Design the lid under the circuit board of a small servo. Datum: its outer face, at the middle of the 30 x 10 mm body (corners R1.5).

- The case meets it at height 2.4, with four M1.4 threads on 27.3 x 7.3. A pilot of 27.16 x 9.06 with round ends reaches down to 1.8.
- The board, 27 x 8.9 mm with round ends, has its underside at 1.0. It must be free to lie against the pilot, even at its thickest.
- Motor solder joints at x -8.3, y ±2.5 hang down to 0.7. A 0.1 mm insulating film goes under them.
- A 7.9 x 4.5 lead socket at x -0.6, y -0.55 passes out through the lid. A rubber frame round it, 9.9 x 6.5 x 0.6, must be squeezed to 0.5 against the board.
- Apart from the socket, nothing may stand out of the outer face.
- 3,000 a year; no budget for a casting tool.

A casting tool is ruled out, so this is a shallow tray milled from 6061-T6 and anodised to match the case.

- The floor is 0.5 mm thick. That puts it 0.5 mm under the board, which squeezes the rubber frame as asked, and 0.2 mm under the solder joints.
- The pocket is 27.2 x 9.1 mm, 0.04 mm over the pilot. A ledge at 0.9 backs the board but leaves 0.1 mm for a thick one.
- The ledge is 0.5 mm wide along the sides and 1.3 mm at the ends. There it leaves 0.57 mm of wall between the inner pocket and the screw recesses.
- Those recesses are 0.6 mm deep, so that low screw heads lie below the face.
- The window clears the socket by 0.2 mm all round.

The part in build123d (millimetres):

```python
"""Bottom cover. A tray with a ledge that backs the main board"""

from build123d import *

LENGTH = 30
THICKNESS = 10
CORNER_R = 1.5
EDGE = 0.1  # chamfer round the outer face
SOLE = 2.4  # joint of middle case and bottom cover
BREAK = 0.12  # chamfer at the pocket's mouth, small for its thin wall; the pilot has a larger one
SCREW_GRID = (27.3, 7.3)
SCREW_CLEAR_D = 1.5
RECESS_R = 1.9  # corner recess, concentric with its screw
BOTTOM_RECESS = 0.6
POCKET_L, POCKET_W = 27.2, 9.1
FLOOR, LEDGE_W, LEDGE_END = 0.5, 0.5, 1.3  # of the bottom cover; the ledge is wider at its ends, over the screw recesses
BOARD_GAP = 0.1
MAIN_BOARD_Z = 1
LEDGE_Z = MAIN_BOARD_Z - BOARD_GAP  # leaves room for a board at its thickest
SOCKET_X = -0.6
SOCKET_Y = -0.55
SOCKET_SIZE = (7.9, 4.5, 6)
WINDOW_GAP, WINDOW_R = 0.2, 0.6
CORNERS = [(sx * SCREW_GRID[0] / 2, sy * SCREW_GRID[1] / 2) for sx in (-1, 1) for sy in (-1, 1)]


def level(z):
    return Plane.XY.offset(z)


def recess_outline(z):
    """The four screw recesses, open toward the corners."""
    with BuildSketch(level(z)) as outline:
        with GridLocations(SCREW_GRID[0] + 2 * RECESS_R, SCREW_GRID[1] + 2 * RECESS_R, 2, 2):
            RectangleRounded(4 * RECESS_R, 4 * RECESS_R, RECESS_R)
    return outline.sketch


with BuildPart() as cover:
    with BuildSketch():
        RectangleRounded(LENGTH, THICKNESS, CORNER_R)
    extrude(amount=SOLE)
    extrude(recess_outline(0), BOTTOM_RECESS, mode=Mode.SUBTRACT)
    chamfer(cover.edges().group_by(Axis.Z)[0], EDGE)
    with BuildSketch(level(LEDGE_Z)):
        SlotOverall(POCKET_L, POCKET_W)
    extrude(amount=SOLE, mode=Mode.SUBTRACT)
    with BuildSketch(level(FLOOR)):
        SlotOverall(POCKET_L - 2 * LEDGE_END, POCKET_W - 2 * LEDGE_W)
    extrude(amount=SOLE, mode=Mode.SUBTRACT)
    with BuildSketch():
        with Locations(*CORNERS):
            Circle(SCREW_CLEAR_D / 2)
        with Locations((SOCKET_X, SOCKET_Y)):
            RectangleRounded(SOCKET_SIZE[0] + 2 * WINDOW_GAP, SOCKET_SIZE[1] + 2 * WINDOW_GAP, WINDOW_R)
    extrude(amount=SOLE, mode=Mode.SUBTRACT)
    chamfer(max(cover.faces().sort_by(Axis.Z)[-1].inner_wires(), key=lambda mouth: mouth.length).edges(), BREAK)

result = cover.part
```
